- Small deck in the foam nose of a survey drone. It carries the airspeed sensor: 22 wide, 18 long, 8 high, 4 g.
- Datum: nose tip, on the centre line.
- The two nose halves close round its sides, in a groove 2.1 high. The groove's half width is 25 at 44 behind the tip, 48 at 70, 63 at 104 and 69 at 140, measured to its corners before they are rounded; their radii are 5, 60, 60 and 20. Behind that the sides are free; at 170, where the nose ends, the half width may be 52.
- The sensor's middle is 146 behind the tip, where two hoses reach it from a mast behind.
- The battery swings past directly beneath, so nothing may hang below the groove.
- Every gram counts. 600 a year.

With a load of 4 g, the plate only has to keep its shape in the groove. ABS sheet 2 thick fills the groove and is routed, so the curved outline and all the openings come in one clamping without a mould or die. The tightest inside corners have a radius of 6, which a cutter 6 across clears. It must not be laser-cut: ABS melts and flares up under the beam, and its fumes contain hydrogen cyanide.

Most of the middle is cut away: one hole 64 across, nine of 12 round its front, and two windows of 32 x 34 at the rear. Between these windows a bridge 34 wide is left on the centre line, and the 22 wide sensor sits on it.

The rim stays unbroken, so the foam halves grip it along both sides. The underside is flat, which keeps the battery's way clear.

CAD program (build123d, mm):

```python
"""Nose plate: it carries the airspeed sensor, and is cut away for lightness. x runs aft from the nose tip, y to the right, z up from the underside."""

from build123d import *

NOSE_END = 170
NOSE_PLATE_T = 2
NOSE_PLATE = [(44, 25, 5), (70, 48, 60), (104, 63, 60), (140, 69, 20), (NOSE_END, 52, 0)]
CUT = Mode.SUBTRACT


def outline(rows, inset=0):
    """A sketch that is symmetric about its x axis, from rows of (along, half width, corner radius)."""
    ends = {0: inset, len(rows) - 1: -inset}
    corners = [(along + ends.get(k, 0), half - inset, radius) for k, (along, half, radius) in enumerate(rows)]
    corners += [(along, -half, radius) for along, half, radius in reversed(corners)]
    with BuildSketch() as sketch:
        Polygon(*[c[:2] for c in reversed(corners)], align=None)
        for along, across, radius in corners:
            if radius:
                fillet(sketch.vertices().sort_by_distance((along, across, 0))[0], radius - inset)
    return sketch.sketch


with BuildPart() as part:
    with BuildSketch():
        add(outline(NOSE_PLATE))
        with Locations((100, 0)):
            Circle(32, mode=CUT)
            with PolarLocations(43, 9, 70, 220, endpoint=True):
                Circle(6, mode=CUT)
        with Locations((147, 0)), GridLocations(1, 68, 1, 2):
            RectangleRounded(32, 34, 6, mode=CUT)
    extrude(amount=NOSE_PLATE_T)

result = part.part
```
